Between the two ball bearings of a mower spindle, a piece on the 19.99 mm shaft has to carry the 35 kN clamp load of the pulley nut from one inner ring to the other. The outer rings rest against housing shoulders 55 ±0.03 mm apart; the inner rings' flat faces reach from 21.6 to 28.6 mm in diameter, and under the clamp the piece must keep them as far apart as the shoulders, to within the bearings' axial play of about 0.08 mm each. It turns with the shaft inside a closed bore of 41 mm, and 200,000 are needed a year.

Length is what matters here. At 55.05 ±0.02 mm the sleeve is 0 to 0.10 mm longer than the shoulders are apart, so a short one can't send the nut's load through the balls. The clamp then takes out 35,000 × 55 / (210,000 × 238) = 0.04 mm, which the bearings' play covers.

Stock S355 tube, 26.9 mm outside and 20.5 mm inside, needs no turning on its diameters: it is parted and both ends are faced square. The outside stays within the inner rings. The bore slides over the shaft, which holds it within 0.26 mm of centre.

The edges are broken by 0.4 mm. That leaves 169 mm² on each ring, or 207 MPa against a yield of 355.

CAD program (FreeCAD, mm):

```python
"""Sleeve. Carries the nut's load from one inner ring to the other"""

import FreeCAD as App
import Part
from FreeCAD import Vector

BEARING_W = 14
HOUSING_H = 74.5
BOSS_H = 12.5
MOUTH_H = 4
LOW_SHOULDER = BEARING_W - BOSS_H
HIGH_SHOULDER = HOUSING_H - MOUTH_H - BEARING_W
BREAK = 0.4
SLEEVE_OVER = 0.05  # within the bearings' axial play; the nut's load and the housing's warmth take it up
SLEEVE_D, SLEEVE_BORE, SLEEVE_L = 26.9, 20.5, HIGH_SHOULDER - LOW_SHOULDER + SLEEVE_OVER  # DN20 tube

tube = Part.makeCylinder(SLEEVE_D / 2, SLEEVE_L).cut(Part.makeCylinder(SLEEVE_BORE / 2, SLEEVE_L))
rims = [e for e in tube.Edges if isinstance(e.Curve, Part.Circle)]
result = tube.makeChamfer(BREAK, rims)

Part.show(result)
```
